A robot's upper cable harness plugs into a heavy-duty connector on its turret, and this part carries that connector. The turret offers a level machined pad with two M6 threads 36 mm apart. Taking the middle between them as datum, the connector's middle is 90 mm up. Its seat is an upright plane 19 mm in front of the threads, and the connector faces back over them with its long side vertical. It needs a 112 x 35 mm opening and four M4 threads on 130 x 32 mm; its flange measures 140 x 43 mm. Fitters pull the plug off with up to 200 N, square to the seat. Expect oil mist, and a run of 400 a year.

Two faces at a right angle, one with a window: a 5 mm S355 sheet, laser cut with its window, bent once, tapped and powder coated. The M4 threads go straight into the wall, so nobody has to hold nuts behind it.

The bars beside the 35 mm window decide the width. At 62 mm each bar is 13.5 mm wide. A 200 N pull at mid-height bends them at the window's lower edge, 56 mm below: 200 x 56 / (27 x 5² / 6) = 100 MPa, less than a third of the yield strength.

The wall is 166 mm tall, 6 mm above the connector's flange. Below, the flange begins 20 mm above the pad, clear of the bend, which ends at 13 mm.

The foot runs back under the connector, so the bracket is screwed down before the connector goes in. Its 36 mm length leaves 12 mm behind the screws.

The part in CadQuery (millimetres):

```python
"""Socket bracket.

The foot lies on the pad at z = 0 and runs back along +y; the wall's front face is y = 0. The middle between the pad's threads is at (0, 24, 0).
"""

import cadquery as cq

CLEAR = {3: 3.4, 4: 4.5, 5: 5.5, 6: 6.6, 8: 9, 10: 11, 12: 13.5, 16: 18}
SOCKET_CUT = (112, 35)
SOCKET_SCREWS = (130, 32)
SOCKET_BRACKET_SCREWS = [(0, -18), (0, 18)]
BRACKET_T, BEND_R, WINDOW_R = 5, 8, 2
BRACKET_HEEL = 24  # from an angle's wall to the screws in its foot
SOCKET_Z = 90  # the upper harness plugs into a socket that stands on the turret
width, foot, height = 62, 36, SOCKET_Z + 76

outer, half = BEND_R + BRACKET_T, width / 2

# the bent sheet, with the free corners of foot and wall rounded
bracket = (
    cq.Workplane("YZ")
    .moveTo(foot, 0)
    .lineTo(foot, BRACKET_T)
    .lineTo(outer, BRACKET_T)
    .tangentArcPoint((BRACKET_T, outer), relative=False)  # the bend
    .lineTo(BRACKET_T, height)
    .lineTo(0, height)
    .lineTo(0, outer)
    .tangentArcPoint((outer, 0), relative=False)
    .close()
    .extrude(half, both=True)
    .edges("|Z and >Y")
    .fillet(5)
    .edges("|Y and >Z")
    .fillet(5)
)

foot_holes = (
    cq.Workplane("XY")
    .pushPoints([(y, BRACKET_HEEL) for x, y in SOCKET_BRACKET_SCREWS])
    .circle(CLEAR[6] / 2)
    .extrude(BRACKET_T)
)

socket_plane = cq.Workplane("XZ", origin=(0, 0, SOCKET_Z))
wall_threads = (
    socket_plane
    .rarray(SOCKET_SCREWS[1], SOCKET_SCREWS[0], 2, 2)
    .circle(4 / 2)
    .extrude(-BRACKET_T)
)
window = (
    cq.Workplane("XZ", origin=(0, 0, SOCKET_Z))
    .rect(SOCKET_CUT[1], SOCKET_CUT[0])
    .extrude(-BRACKET_T)
    .edges("|Y")
    .fillet(WINDOW_R)
)

result = bracket.cut(foot_holes).cut(wall_threads).cut(window)
```
